After winding, each of the twelve slots in a servo motor's stator holds one side of two coils, and these belong to different phases. One part per slot must close the slot toward the rotor and keep the two phases apart. It goes in from the end.

Distances are from the motor's axis:
- The slot's insulation is 0.35 mm thick and has two lips with their inner faces at 25.25 mm, 2.4 mm apart. The room there is 6.4 mm wide.
- The insulated floor lies at 35.0 mm.
- Between the coils a lane 2.2 mm wide is free.
- Between the lips and the coils the room is 0.63 mm deep at 2.7 mm from the slot's middle, and 1.06 mm deep at the lane.
- The core is 72 mm long. The coils' heads stand up to 7.8 mm beyond it, and a circuit board lies 8.5 mm beyond one end.
- Surface path from wire to core at the mouth: 2 mm or more.
- The winding reaches about 136 °C and is varnished.
- Yearly need: 120,000.

Two jobs in one straight slot lead to a T-shaped profile: a head that shuts the mouth and a blade that stands between the coils. Glass polyester bears the winding's heat and is stiff enough to push in from the end. It is pultruded to the section and cut.

The head is 5.4 mm wide and 0.6 mm thick, which just fits under the coils. In the middle of the slot it laps each lip by 1.5 mm, so the path from wire to core is 0.6 + 1.5 + 0.35 = about 2.4 mm. The insulation leaves it 0.5 mm of room on each side, but the coils stop it sooner: toward the slot's sides they slope down to the lips at 15°, and the head's rounded corners clear them by only 0.08 mm. Pushed over, the head moves 0.08 / sin 15° = 0.3 mm and still laps each lip by at least 1.2 mm. The path is then 0.6 + 1.2 + 0.35 = 2.15 mm, which meets the need.

The blade is 1 mm thick in the 2.2 mm lane and reaches to 34.9 mm from the axis, just short of the insulated floor. The section's corners are rounded 0.2 mm, so that they don't scrape the enamel. Left sharp from the cut, the leading end would pass the coils with only 0.08 mm to spare and could scrape it on the way in, so the edges of both ends are chamfered 0.15 mm after cutting. The end's rim then enters 0.08 + 0.15 = 0.23 mm clear of the coils.

At 87 mm the wedge stands 7.5 mm out of the core at each end. It parts the coils' heads over nearly their full height and stays 1 mm clear of the board.

CAD program (build123d, mm):

```python
"""Slot wedge. Pushed in from the end after winding: its head shuts the slot's mouth, and its blade stands in the lane between the coils."""

from build123d import *

SHEET = 0.5
SHEETS = 144
STACK = SHEET * SHEETS
SLOT_FROM = 24.9
LINER_T = 0.35
WEDGE_W, WEDGE_T, WEDGE_BLADE_T, WEDGE_BLADE_TO, WEDGE_PROUD = 5.4, 0.6, 1, 34.9, 7.5  # its head laps the liner's lips, for 2.4 of creepage when it is centred; its blade parts the two phases

with BuildPart() as wedge:
    with BuildSketch() as tee:
        with Locations((SLOT_FROM + LINER_T, 0)):
            Rectangle(WEDGE_T, WEDGE_W, align=(Align.MIN, Align.CENTER))
            Rectangle(WEDGE_BLADE_TO - SLOT_FROM - LINER_T, WEDGE_BLADE_T, align=(Align.MIN, Align.CENTER))
        fillet(tee.vertices(), 0.2)
    extrude(amount=STACK + 2 * WEDGE_PROUD)
    chamfer(wedge.faces().filter_by(Axis.Z).edges(), 0.15)  # the cut ends mustn't scrape the enamel; less than the corners' radius

result = wedge.part
```
